A person who walks behind a field robot must be able to slap its stop button. One support a year is needed to hold that button above the wooden deck, with a start button below it. Measured from the deck's rear edge, a computer case stands 72 mm ahead, and a 16 mm cable hole lies 29 mm ahead on the centre line. Cable plugs reach 119 mm above the deck, from 45 mm to each side. The stop button, with a 40 mm mushroom, comes on a 44 mm square lid, 4 mm thick. It rises 27 mm above the lid, has a nut 27 mm across flats beneath it, and its lid is held by four 2.9 mm screws at ±16.5 mm, over a ring seal 37 mm across. The start button needs a 12.3 mm hole facing rearward and 20 mm of depth. A hand may push the top with 100 N in any direction, in rain.

I print it in PA12 from nylon powder: a leaning hollow post with inside bosses would otherwise need a mould or several joined pieces, and only one is wanted. It is dyed yellow.

The post is 44 mm square, like the lid, with 2 mm walls. It is 96 mm high, so the mushroom's top comes to 127 mm, above the plugs. The foot already reaches to 1 mm from the deck's edge, so I lean the post back by 6 degrees. That moves the button 10 mm and leaves about 40 mm for fingers between mushroom and case.

A push of 100 N at the top is 12.7 N m at the foot, about 3 MPa in the walls. The foot widens to 66 mm so that four tapping screws stand clear outside the post; the worst pair sees about 170 N each.

The upper mouth is 33 mm wide and passes the stop button's nut. Bosses under the top hold the lid's screws, and a groove under the foot takes a foam seal round the cable hole.

The model, in CadQuery:

```python
"""Stop pillar. Open at both ends; the stop button's nut passes the upper mouth.
The origin is on the deck, under the middle of the foot, 23 mm ahead of the deck's rear edge; Y points rearward and Z up."""

import math
import cadquery as cq

CLEAR = {2: 2.2, 3: 3.4, 3.5: 4, 4: 4.5, 5: 5.5}  # clearance holes
PLASTIC_PILOT = {2.9: 2.3, 3.5: 2.8}
WALL = 2  # of the pillar
SEAL_GAP = 1.4
SEAL_GROOVE_W = 3.6
PANEL_THREAD = 12
STOP_W = 44
STOP_R = 6
STOP_H = 96
STOP_LEAN = 6
STOP_TOP_T = 3
STOP_LID_SCREWS = [(x, y) for x in (-16.5, 16.5) for y in (-16.5, 16.5)]
STOP_FOOT_W, STOP_FOOT_T, STOP_MOUTH, STOP_LINE, STOP_PILOT_DEPTH = 66, 4, 33, (38, 38, 6), 14
STOP_SCREWS = [(x, y) for x in (-27.5, 27.5) for y in (-11, 11)]
START_Z = 28
BOSS_D = 9


def rounded(x, y, r, z=0):
    """A rounded rectangle at height z."""
    return cq.Workplane("XY", origin=(0, 0, z)).rect(x - 2 * r, y - 2 * r).offset2D(r)


def band(line, width, height):
    """A strip of that width along a rounded rectangle (x, y, corner radius)."""
    x, y, r = line
    outer = rounded(x + width, y + width, r + width / 2).extrude(height)
    return outer.cut(rounded(x - width, y - width, r - width / 2).extrude(height))


STOP_WAY = cq.Vector(0, math.tan(math.radians(STOP_LEAN)), 1)  # of the pillar, for each mm that it rises from its foot
STOP_TOP = cq.Vector(0, 0, STOP_FOOT_T) + STOP_WAY * (STOP_H - STOP_FOOT_T)
START = cq.Plane(
    origin=cq.Vector(0, STOP_W / 2, STOP_FOOT_T) + STOP_WAY * START_Z,
    xDir=(1, 0, 0),
    normal=(0, math.cos(math.radians(STOP_LEAN)), -math.sin(math.radians(STOP_LEAN))),
)


def lean(outlines, length):
    """Closed outlines extruded by that length along the pillar."""
    way = STOP_WAY.normalized() * length
    return cq.Workplane("XY").newObject(
        [cq.Solid.extrudeLinear(wire, [], way) for wire in outlines.vals()]
    )


top = cq.Workplane("XY", origin=STOP_TOP.toTuple())

foot = (
    rounded(STOP_FOOT_W, STOP_W, 4)
    .extrude(STOP_FOOT_T)
    .cut(rounded(STOP_MOUTH, STOP_MOUTH, 4).extrude(STOP_FOOT_T))
    .cut(cq.Workplane("XY").pushPoints(STOP_SCREWS).circle(CLEAR[3.5] / 2).extrude(STOP_FOOT_T))
)
outside = lean(
    rounded(STOP_W, STOP_W, STOP_R, STOP_FOOT_T),
    (STOP_H - STOP_FOOT_T) * STOP_WAY.Length,
)
inside = lean(
    rounded(STOP_W - 2 * WALL, STOP_W - 2 * WALL, STOP_R - WALL, STOP_FOOT_T),
    (STOP_H - STOP_TOP_T - STOP_FOOT_T) * STOP_WAY.Length,
)
bosses = lean(top.pushPoints(STOP_LID_SCREWS).circle(BOSS_D / 2), -(STOP_PILOT_DEPTH + WALL))
pilots = (
    cq.Workplane("XY", origin=STOP_TOP.toTuple())
    .pushPoints(STOP_LID_SCREWS)
    .circle(PLASTIC_PILOT[2.9] / 2)
    .extrude(-STOP_PILOT_DEPTH)
)
mouth = cq.Workplane("XY", origin=STOP_TOP.toTuple()).circle(STOP_MOUTH / 2).extrude(-STOP_TOP_T)
start_hole = cq.Workplane(START).circle((PANEL_THREAD + 0.3) / 2).extrude(WALL + 1, both=True)

result = (
    foot.union(outside)
    .cut(inside)
    .cut(band(STOP_LINE, SEAL_GROOVE_W, SEAL_GAP))
    .union(bosses)
    .cut(pilots)
    .cut(mouth)
    .cut(start_hole)
)
```
